Cables come down from a vehicle's control cabinet and must reach two frame tubes that serve as ducts. A tray catches them below the axles. Datum: x from the vehicle's middle, y along it, z from the rail top.

- The ducts end at y = -755. Each is 100 mm wide, from x = 320 to 420 on either side, with its underside at z = -45 and its top at z = 15. Its walls are 5 mm thick, and a plastic insert covers the cut edge of each mouth; the insert's lower lip is at z = -38.
- The cables arrive from above between y = -840 and -770, and leave through both duct mouths.
- A drive chain runs overhead at x = 267. When fully slack-adjusted it hangs to z = 7 at y = -780.
- Cables up to 11 mm thick must be tied down against vibration.
- The rack's beams lie at z = -140.
- A guard for the falling cables, about 1.7 kg, will be fixed to the side away from the ducts. The tray alone carries it.
- 350 trays a year.

Only cables and the light guard load this tray, so 2 mm DC01 sheet, laser-cut and folded, is enough.

Its floor lies just under the ducts. Two ears reach 30 mm beneath the tubes and are welded there, so the tray needs no brackets. The back wall stops short of both duct mouths, which lets cables turn in without crossing its top edge. They still rise 7 mm from the tray's floor over each duct's lower wall, so the plastic inserts must be in the mouths before the cables are laid.

The chain sets that wall's height. It ends at z = 5, 2 mm below the lowest point of the chain. The front wall can rise to z = 15, since the chain climbs toward its sprocket there, and it gives the guard something to be welded to.

Two rows of seven 6 mm holes, 120 mm apart, take cable ties. The rows lie 16 mm inside the walls, and a tie through each pair of holes holds the cables between them.

The model, in FreeCAD:

```python
"""Cable tray."""

import math
import FreeCAD as App
import Part
from FreeCAD import Vector

SIDE_X = 420
FRAME_TOP = 15
TUBE_W = 100
TUBE_H = 60
TUBE_Y = 755
SHEET = 2
TRAY_X, TRAY_Y, TRAY_LAP, TIE_HOLE, TIE_PITCH = 410, (-855, -760), 30, 6, 120
TRAY_BACK_TOP = FRAME_TOP - 10  # the drive chain passes over it, even when fully slack-adjusted


def holes(shape, d, places, depth=50):
    """Holes that reach depth to either side of their places."""
    return shape.cut([Part.makeCylinder(d / 2, 2 * depth, Vector(x, y, z - depth)) for x, y, z in places])


def both_ways(half):
    """An outline that is symmetric about u = 0, from its right half."""
    return [*half, *((-p[0], *p[1:]) for p in reversed(half))]


def flange(half, y, inward, low, top, t):
    """Upright flange with its bend, outer face at y, bent from the base at an inner radius of t."""
    def point(v, w):
        return Vector(-half, y + inward * v, low + w)

    def bend(r):
        d = r * math.sqrt(0.5)
        return Part.Arc(point(2 * t, 2 * t - r), point(2 * t - d, 2 * t - d), point(2 * t - r, 2 * t)).toShape()

    height = top - low
    section = Part.Wire([
        bend(2 * t),
        Part.LineSegment(point(0, 2 * t), point(0, height)).toShape(),
        Part.LineSegment(point(0, height), point(t, height)).toShape(),
        Part.LineSegment(point(t, height), point(t, 2 * t)).toShape(),
        bend(t),
        Part.LineSegment(point(2 * t, t), point(2 * t, 0)).toShape(),
    ])
    return Part.Face(section).extrude(Vector(2 * half, 0, 0))


def on_z(z, points):
    return [Vector(x, y, z) for x, y in points]


def make_cable_tray():
    """Its two ears are welded under the long tubes, and its back is open to their mouths."""
    (front, back), low, mouth = TRAY_Y, FRAME_TOP - TUBE_H - SHEET, SIDE_X - TUBE_W
    setback = 2 * SHEET
    back_x = mouth - 4
    relief_x = back_x + SHEET  # the base is notched a little past the ends of the back bend
    outline = on_z(low, both_ways([(TRAY_X, front + setback), (TRAY_X, TRAY_LAP - TUBE_Y), (mouth + 4, TRAY_LAP - TUBE_Y),
                                   (mouth + 4, back), (relief_x, back), (relief_x, back - setback)]))
    base = Part.Face(Part.makePolygon(outline + outline[:1])).extrude(Vector(0, 0, SHEET))
    tray = base.multiFuse([flange(TRAY_X, front, 1, low, FRAME_TOP, SHEET),
                           flange(back_x, back, -1, low, TRAY_BACK_TOP, SHEET)]).removeSplitter()
    return holes(tray, TIE_HOLE, [(k * TIE_PITCH, y, low) for k in range(-3, 4) for y in (front + 18, back - 18)], 5)


result = make_cable_tray()
Part.show(result)
```
